A pot hanging chain hangs from a peg in the chimney. This part is its uppermost member and goes over the peg by hand.

- Peg: round iron, up to 25 mm thick, with a free end.
- Below hangs a closed link of 9 mm round bar, its end curved to 18.5 mm inside radius. It is already welded shut when this part is fitted, and it must swing freely with the thickest peg in place.
- From the top of the peg to the bearing point of that link: 60 mm at most.
- Load: 200 N in use. Each chain is tested at 400 N and may not take a set.
- Smoke, soot and heat; no visible joint.
- 150 a year.

The peg and the link's bar share the opening, so its height comes first: 25 + 9 = 34 mm. I make it 41 mm, which leaves 7 mm for play and soot. The width is 57 mm, so the ring finds the peg easily. The result is a squat oval, 63 mm high and 79 mm wide outside.

It is bent from 11 mm round bar in mild steel S235. The centre line has four true arcs: 41 mm radius at top and bottom, about 21 mm at the sides. Even if the top worked as a plain beam, the test load would give 200 x 34 / 131 = 52 MPa, far below the yield of 235 MPa.

The link below is already closed, so the ring is bent open, threaded through it, closed and butt welded. The weld is in the middle of one side, away from both the peg and the link, and is dressed flush. Blackening and oil suit the smoke.

CAD program (CadQuery, mm):

```python
"""Top ring, drawn lying flat: its height in use (length) runs along X, its width along Y. The origin is the middle of the opening."""

import math
import cadquery as cq

length, width, end_radius, bar = 52, 68, 41, 11

a, b, r = length / 2, width / 2, end_radius
side_radius = ((a - r) ** 2 + b**2 - r**2) / (2 * (b - r))
side = 2 * math.atan((a - r) / (side_radius - b))

# Where the arcs meet, in the first quadrant
x = side_radius * math.sin(side / 2)
y = b - side_radius + side_radius * math.cos(side / 2)

line = (
    cq.Workplane("XY")
    .moveTo(-x, y)
    .threePointArc((-a, 0), (-x, -y))
    .threePointArc((0, -b), (x, -y))
    .threePointArc((a, 0), (x, y))
    .threePointArc((0, b), (-x, y))
    .close()
)

section = cq.Plane(
    origin=(-x, y, 0),
    xDir=(0, 0, 1),
    normal=(-math.cos(side / 2), -math.sin(side / 2), 0),
)
link = cq.Workplane(section).circle(bar / 2).sweep(line, transition="transformed")

result = link
```
